This part is the swinging arm that carries one driven wheel of a 79 kg pavement robot. Take the pivot axis as datum, x toward the wheel, y up. The pivot is two flanged bushes, 18 mm outside and 17 long, with 36 mm between their flanges. The wheel drive's aluminium stub, 25 mm across and 34 long, has its axis at (153, −42). Its root has a 2.5 mm fillet, and a flat 10 mm wide is cut across its top, 10.9 above the axis and 18 from the root. The drive must come out in the street with one tool.

A damper eye, 15 mm across and 14 wide, takes an M6 bolt at (84.6, −40) in the arm's mid-plane; the damper rises from it, leaning 25° toward the wheel. The arm swings 19° up and 2° down. A landing puts 581 N on the wheel, 62 mm outside the arm's face, and the drive reacts with 52 N·m. Rain and grit throughout. The same part must serve left and right. 400 a year.

I mill the arm from 6061-T6, 36 mm thick to fill the space between the bush flanges. The stub sits in a 25 mm socket with a 2 mm slit above it. One M8 screw shuts the slit and crosses the stub's flat, so the drive can neither turn nor slide out. Both mouths of the socket have a 3 mm chamfer that clears the stub's fillet, which lets one part fit either side.

The damper's eye drops into a 14 mm slot, open at the top, between two 11 mm cheeks. Such a slot would hold water, so a 6 mm hole drains it beside the eye.

The lowest section lies between slot and socket, about 22 mm high. A landing bends it with 581 × 41 = 24 N·m and the drive's reaction can add 52, together 27 MPa; the wheel's offset of 80 mm from mid-plane twists it to about 12 MPa. That leaves room for a 48 × 16 mm window near the pivot to save weight.

The part in CadQuery (millimetres):

```python
"""Lower arm."""

import math
import cadquery as cq

WHEELBASE = 450
TYRE_D = 316
AXLE_Z = TYRE_D / 2
ARM_W = 36
ARM_R = 15
FORK_W = 14
ARM_SLOPE, ARM_VALLEY = 28, 4
PIVOT_Y = 72
PIVOT_Z = 200
PIVOT_BUSH_D = 18
SOCKET_D, SOCKET_BLOCK = 25, 42
SOCKET_CHAMFER = 3
PIVOT_CHAMFER = 0.5
PINCH_UP, PINCH_SINK, PINCH_SINK_D, SLIT = 15, 8, 14, 2
PINCH_SHANK, PINCH_THREAD = 30, 50  # the thread begins past the socket and runs right through
STRUT_Y = 220
STRUT_Z = 296
STRUT_L = 150
STRUT_LEAN = 25
EYE_BOLT_HOLE = 6.2
LUG_SLOT_L = 32
LUG_SLOT_DOWN = 9
SLOT_DRAIN_D, SLOT_DRAIN_X = 6, 10  # rain and grit leave the strut's slot beside the eye
ARM_AXLE = cq.Vector(WHEELBASE / 2 - PIVOT_Y, AXLE_Z - PIVOT_Z, 0)
ARM_EYE = cq.Vector(
    STRUT_Y - PIVOT_Y - STRUT_L * math.sin(math.radians(STRUT_LEAN)),
    STRUT_Z - PIVOT_Z - STRUT_L * math.cos(math.radians(STRUT_LEAN)),
    0,
)
CLEAR = {2.5: 2.9, 3: 3.4, 4: 4.5, 5: 5.5, 6: 6.6, 8: 9}


def lower_arm_body():
    """From the pivot, with x toward the wheel and y up."""
    slope = math.radians(ARM_SLOPE)
    c, s = ARM_R * math.cos(slope), ARM_R * math.sin(slope)
    nose, top, bottom = ARM_AXLE.x + SOCKET_BLOCK / 2, ARM_AXLE.y + PINCH_UP + PINCH_SINK_D / 2 + 2, ARM_AXLE.y - SOCKET_BLOCK / 2
    knee, valley = (
        ((side * ARM_R / math.cos(slope) - y) / math.tan(slope), y)
        for side, y in ((-1, bottom), (1, ARM_EYE.y - ARM_VALLEY))
    )
    corners = [(knee, 40), ((nose, bottom), 3), ((nose, top), 3), ((ARM_AXLE.x - 16, top), 6), (valley, 10)]
    body = (
        cq.Workplane("XY")
        .moveTo(s, c)
        .threePointArc((-c, s), (-s, -c))
        .polyline([point for point, _ in corners], includeCurrent=True)
        .close()
        .extrude(ARM_W / 2, both=True)
    )
    for (x, y), radius in corners:
        body = body.edges(cq.selectors.NearestToPointSelector((x, y, 0))).fillet(radius)
    return body


def lower_arm_window():
    return (
        cq.Workplane("XY")
        .transformed(rotate=(0, 0, -ARM_SLOPE))
        .center(42, 0)
        .slot2D(48, 16)
        .extrude(ARM_W / 2, both=True)
    )


def lower_arm_slot():
    return (
        cq.Workplane("XY")
        .box(LUG_SLOT_L, SOCKET_BLOCK, FORK_W, centered=(True, False, True))
        .edges("|Y")
        .fillet(5.5)
        .translate((ARM_EYE.x, ARM_EYE.y - LUG_SLOT_DOWN, 0))
    )


PINCH_AT = (ARM_AXLE.x + SOCKET_BLOCK / 2, ARM_AXLE.y + PINCH_UP, 0)
SLOT_DRAIN_AT = (ARM_EYE.x + SLOT_DRAIN_X, ARM_EYE.y - LUG_SLOT_DOWN, 0)

arm = lower_arm_body().cut(lower_arm_window())

for centre, d, mouth in (((0, 0), PIVOT_BUSH_D, PIVOT_CHAMFER), ((ARM_AXLE.x, ARM_AXLE.y), SOCKET_D, SOCKET_CHAMFER)):
    arm = arm.faces(">Z").workplane(origin=(0, 0, 0)).pushPoints([centre]).hole(d)
    arm = (
        arm.edges("%CIRCLE")
        .filter(lambda edge: abs(edge.radius() - d / 2) < 1e-4)
        .chamfer(mouth)
    )

arm = arm.faces(">Z").workplane(origin=(0, 0, 0)).pushPoints([(ARM_EYE.x, ARM_EYE.y)]).hole(EYE_BOLT_HOLE)
arm = arm.cut(lower_arm_slot())
arm = arm.cut(
    cq.Workplane("XZ", origin=SLOT_DRAIN_AT).circle(SLOT_DRAIN_D / 2).extrude(SOCKET_BLOCK, both=True)
)
arm = arm.cut(
    cq.Workplane("XY")
    .box(SLIT, SOCKET_BLOCK, ARM_W, centered=(True, False, True))
    .translate((ARM_AXLE.x, ARM_AXLE.y, 0))
)
arm = (
    arm.faces(">X")
    .workplane(origin=PINCH_AT)
    .cboreHole(CLEAR[8], PINCH_SINK_D, PINCH_SINK, PINCH_SHANK)
    .faces(">X")
    .workplane(origin=PINCH_AT)
    .hole(8, PINCH_THREAD)
)

result = arm
```
